We need 200,000 latches a year to hold a pool cleaner's cover to its base. Four are fitted, and in a tilted lift two of them carry 80 N, so allow 40 N each.

Take the pivot axis as datum, with z up and x outward. The base has bearing forks 3.1 mm wide, their inner faces 12.8 mm either side of the middle, and retaining loops from 15.9 to 17.3 mm. Its shelf has a flat underside 6.5 mm above the pivot, and a notch 25.6 mm wide that starts at x = 1.0. The cover's bar runs from x = -1.6 to 1.1 with its top at z = 20.1; behind it is free room to x = -12. The machine's rim is at x = 4.

A finger opens the latch, which must swing 90° and stop there. It has to snap shut and stay shut in chlorinated water.

The latch must bend each time it closes, yet carry 40 N. Acetal does both and runs well on its own pins.

The body is 25 mm wide and 2.8 mm thick, thinned to 1.3 mm between pivot and hook; the mould's draft of 0.6° takes this down to 1.04 mm at the two edges. This back flexes while a bead, 0.75 mm deep, passes over the bar and drops behind it. The pull acts 2.4 mm off the middle of the back: with the draft, the back's second moment of area is 3.4 mm⁴, and 40 N x 2.4 mm x 0.65 mm / 3.4 mm⁴ gives about 18 MPa of bending, and 20 MPa with the tension. That is a third of acetal's yield stress of about 60 MPa.

The pins are just under 3 mm across and reach 16.7 mm each way, through the forks and into the loops. An 8 mm wide heel ends in a flat that meets the shelf's underside at 90°.

The mould opens along the pivot, so hook, bead and heel all lie in the profile and need no slides.

The model, in FreeCAD:

```python
"""Latch. Its pivot is the y axis and +x points outward; the hook's bead snaps behind the cover's bar."""

import math

import FreeCAD as App
import Part
from FreeCAD import Vector

RIB_DRAFT = 0.6
SHELF_Z = 48.5
LATCH_U = 161
LATCH_Z = 42
LATCH_W = 25
LATCH_T = 2.8
LATCH_TOP = 65
LATCH_PIN = 3
LATCH_BACK = 1.3
LATCH_BEAD = 0.75
HOOK_TIP, HEEL_L, HEEL_W = 157, 6, 8
LOOP_V = LATCH_W / 2 + 3.4
LOOP_GRIP = 0.7
BAR_IN = 159.4
BAR_TOP = 62.1


def outline(corners, y, inset, hub=None):
    """A wire at y through corners (x, z), or (x, z, radius) where one is rounded, drawn inset to the left.

    A line closes it, or an arc of radius hub about the pivot.
    """
    points = [Vector(c[0], y, c[1]) for c in corners]
    along = [(q - p).normalize() for p, q in zip(points, points[1:])]
    left = [Vector(-d.z, 0, d.x) for d in along]
    first = points[0] + left[0] * inset
    last = points[-1] + left[-1] * inset
    edges = []
    start = first
    for i in range(1, len(points) - 1):
        u, v, m, n = along[i - 1], along[i], left[i - 1], left[i]
        corner = points[i] + (m + n) * (inset / (1 + m.dot(n)))
        if len(corners[i]) == 2:
            edges.append(Part.LineSegment(start, corner).toShape())
            start = corner
            continue
        # an outer corner's radius shrinks with the inset, an inner corner's grows
        turn = 1 if u.x * v.z - u.z * v.x > 0 else -1
        radius = corners[i][2] - turn * inset
        reach = radius * math.tan(u.getAngle(v) / 2)
        a, b = corner - u * reach, corner + v * reach
        center = a + m * (turn * radius)
        middle = center + (corner - center).normalize() * radius
        edges.append(Part.LineSegment(start, a).toShape())
        edges.append(Part.Arc(a, middle, b).toShape())
        start = b
    edges.append(Part.LineSegment(start, last).toShape())
    if hub:
        middle = Vector(0, y, 0) + Vector(-1, 0, -1).normalize() * (hub - inset)
        edges.append(Part.Arc(last, middle, first).toShape())
    else:
        edges.append(Part.LineSegment(last, first).toShape())
    return Part.Wire(edges)


def drafted(corners, width, hub=None, angle=RIB_DRAFT):
    """The outline stands at y = 0 and narrows toward y = width."""
    inset = width * math.tan(math.radians(angle))
    return Part.makeLoft([outline(corners, 0, 0, hub), outline(corners, width, inset, hub)], True, True)


top, under, bar, inner = LATCH_TOP - LATCH_Z, BAR_TOP - LATCH_Z + 0.05, BAR_IN - LATCH_U, LATCH_T - LATCH_BACK
tip, shelf, r, end = HOOK_TIP - LATCH_U, LATCH_Z - SHELF_Z, LATCH_PIN / 2 - 0.02, LOOP_V + LOOP_GRIP + 0.1
# the 0.01 radius behind the bead widens into a narrow cone along the draft
section = [(LATCH_T, 0), (LATCH_T, top, 2.5), (tip, top, 0.8), (tip, under - 0.1), ((tip + bar) / 2, under - LATCH_BEAD), (bar - 0.05, under, 0.01),
           (inner, under, 0.8), (inner, LATCH_T, 1.2), (0, LATCH_T)]
heel = [(0, 1), (shelf, 2 - HEEL_L), (shelf, -HEEL_L), (shelf + 1.5, -HEEL_L), (0, -2.6)]  # its end lies flat under the shelf when the latch is open

pin_start = LATCH_W / 2 - 1
pin = Part.makeCone(r, r - 0.05, end - pin_start, Vector(0, pin_start, 0), Vector(0, 1, 0))
pin = pin.makeFillet(0.2, [e for e in pin.Edges if e.CenterOfMass.y > end - 0.01])

half = drafted(section, LATCH_W / 2, LATCH_T).fuse(drafted(heel, HEEL_W / 2)).fuse(pin).removeSplitter()
latch = half.fuse(half.mirror(Vector(0, 0, 0), Vector(0, 1, 0))).removeSplitter()

result = latch
Part.show(result)
```
